- Job: reaches forward from a gimbal's roll arm and holds the pitch motor's rotor, from which the camera hangs.
- Datum: pitch axis; y runs to the roll arm, whose face is at y 34.5. Heights are from the motor's mounting face.
- Rotor: 28 mm across from height 7.6 to 15.5, and 27.6 mm below that. It must be held firmly and stopped at the step.
- Roll arm: 2.4 mm clearance holes at x ±9 and 2.05 mm dowel seats, 1 mm deep, at x ±5. All lie at height 9.
- A bundle of seven 0.8 mm leads runs along the upper face and must be tied down about y 22.
- A 10 g landing twists the arm about y with 0.43 N m.
- Outdoors, often handled; 1,500 a year.

Screws and dowels enter the arm's end, so its thickness must hold 2 mm holes. At 4 mm there is 1 mm of metal on each side of them.

The rotor is pressed into a ring 31 mm across. The 27.94 mm seat gives 0.06 mm of press, and a 27.7 mm lip meets the rotor's step. This needs no screws in a wall of only 1.5 mm.

The arm is 22 mm wide and flares to 26 mm at the foot. Two slots, 7 × 11.5 mm, leave a 3 mm bar in the middle for a cable tie. Outside them stand 2.5 mm strips, 19.5 mm apart. The twist puts 430/19.5 = 22 N on each, which is about 19 MPa in bending.

M2 threads are 4.8 mm deep and end short of the slots. The arm is milled from 6061-T6 plate, because the stepped seat has to be bored. Outline and slots have 0.3 mm edge breaks, which also spare the leads.

The model, in OpenSCAD:

```openscad
// Side arm. Its underside, z = 0, lies at height 7 from the motor's mounting face.

$fn = 192;
eps = 0.01;

M2 = 2;
END_THREAD_L = 4.8;  // tapped depth in the arm's end; the tap drill stays clear of the slots
EDGE = 0.3;  // edge breaks and lead-ins
DOWEL_D = 2;
DOWEL_SPAN = 10;
DOWEL_SEAT_L = 3.8;
ARM_T = 4;
ARM_W = 22;
RING_D = 31;
NECK_R = 1.6;
FOOT_W = 26;
FOOT_L = 3;
FLARE_L = 3;
FLARE_R = 2;
ARM_SLOT_W = 7;
ARM_SLOT_X = 5;
ARM_SLOT_FROM = 17.5;
ARM_SLOT_LAND = 5.5;
SIDE_ARM_L = 34.5;
FOOT_SCREW_SPAN = 18;
SIDE_RING_Z = 7;
MOTOR_D = 28;
FLUX_NOSE_D = 27.6;
FLUX_STEP_Z = 7.6;
RING_PRESS = 0.06;

RING_SEAT_D = MOTOR_D - RING_PRESS;
RING_LIP_D = FLUX_NOSE_D + 0.1;
length = SIDE_ARM_L;
ring_z = SIDE_RING_Z;
lip = FLUX_STEP_Z - ring_z;

function row(count, pitch, centre = 0) =
    [for (k = [0 : count - 1]) centre + (k - (count - 1) / 2) * pitch];

function arc(centre, r, from, to) =
    let (steps = ceil($fn * abs(to - from) / 360))
    [for (k = [0 : steps])
        let (a = from + (to - from) * k / steps)
        centre + r * [cos(a), sin(a)]];

// An outline that is symmetric about y, from the points on its right; the first lies on the axis.
function mirrored(half) =
    concat(half, [for (k = [len(half) - 1 : -1 : 1]) [-half[k][0], half[k][1]]]);

// A ring for the motor's bell and a flared foot, drawn in by inset.
function ring_arm_outline(length, inset = 0) =
    let (
        foot = length - FOOT_L,
        neck_x = ARM_W / 2 + NECK_R,
        neck_y = sqrt(pow(RING_D / 2 + NECK_R, 2) - pow(neck_x, 2)),
        neck_a = atan2(neck_y, neck_x),
        flare_a = atan2((FOOT_W - ARM_W) / 2, FLARE_L),
        flare_t = FLARE_R * tan(flare_a / 2)
    )
    mirrored(concat(
        arc([0, 0], RING_D / 2 - inset, -90, neck_a),
        arc([neck_x, neck_y], NECK_R + inset, 180 + neck_a, 180),
        arc([ARM_W / 2 + FLARE_R, foot - FLARE_L - flare_t], FLARE_R + inset, 180, 180 - flare_a),
        arc([FOOT_W / 2 - FLARE_R, foot + flare_t], FLARE_R - inset, -flare_a, 0),
        [[FOOT_W / 2 - inset, length - inset]]
    ));

// The arm's plate, with both rims chamfered.
module plate() {
    full = ring_arm_outline(length);
    rim = ring_arm_outline(length, EDGE);
    n = len(full);
    polyhedron(
        points = concat(
            [for (p = rim) [p[0], p[1], 0]],
            [for (p = full) [p[0], p[1], EDGE]],
            [for (p = full) [p[0], p[1], ARM_T - EDGE]],
            [for (p = rim) [p[0], p[1], ARM_T]]
        ),
        faces = concat(
            [[for (k = [0 : n - 1]) k]],
            [for (level = [0 : 2], k = [0 : n - 1], half = [0, 1])
                let (a = level * n + k, b = level * n + (k + 1) % n)
                half == 0 ? [a, a + n, b + n] : [a, b + n, b]],
            [[for (k = [n - 1 : -1 : 0]) 3 * n + k]]
        )
    );
}

// A slot that takes a cable tie, with both rims chamfered.
module tie_slot() {
    r = ARM_SLOT_W / 2;
    ends = [ARM_SLOT_FROM + r, length - ARM_SLOT_LAND - r];
    hull()
        for (y = ends)
            translate([0, y, -eps]) cylinder(r = r, h = ARM_T + 2 * eps);
    hull()
        for (y = ends)
            translate([0, y, -eps]) cylinder(r1 = r + EDGE + eps, r2 = r, h = EDGE + eps);
    hull()
        for (y = ends)
            translate([0, y, ARM_T - EDGE]) cylinder(r1 = r, r2 = r + EDGE + eps, h = EDGE + eps);
}

module bell_seat() {
    rotate_extrude()
        polygon([
            [0, -eps],
            [RING_LIP_D / 2, -eps],
            [RING_LIP_D / 2, lip],
            [RING_SEAT_D / 2, lip],
            [RING_SEAT_D / 2, ARM_T - EDGE],
            [RING_SEAT_D / 2 + EDGE + eps, ARM_T + eps],
            [0, ARM_T + eps]
        ]);
}

// A hole into the arm's end.
module end_hole(x, d, depth) {
    translate([x, length + eps, ARM_T / 2])
        rotate([90, 0, 0])
            cylinder(d = d, h = depth + eps);
}

difference() {
    plate();
    for (x = [-ARM_SLOT_X, ARM_SLOT_X])
        translate([x, 0, 0]) tie_slot();
    // the bell is pressed in from the top, as far as the lip
    bell_seat();
    for (x = row(2, FOOT_SCREW_SPAN))
        end_hole(x, M2, END_THREAD_L);
    for (x = row(2, DOWEL_SPAN))
        end_hole(x, DOWEL_D, DOWEL_SEAT_L);
}
```
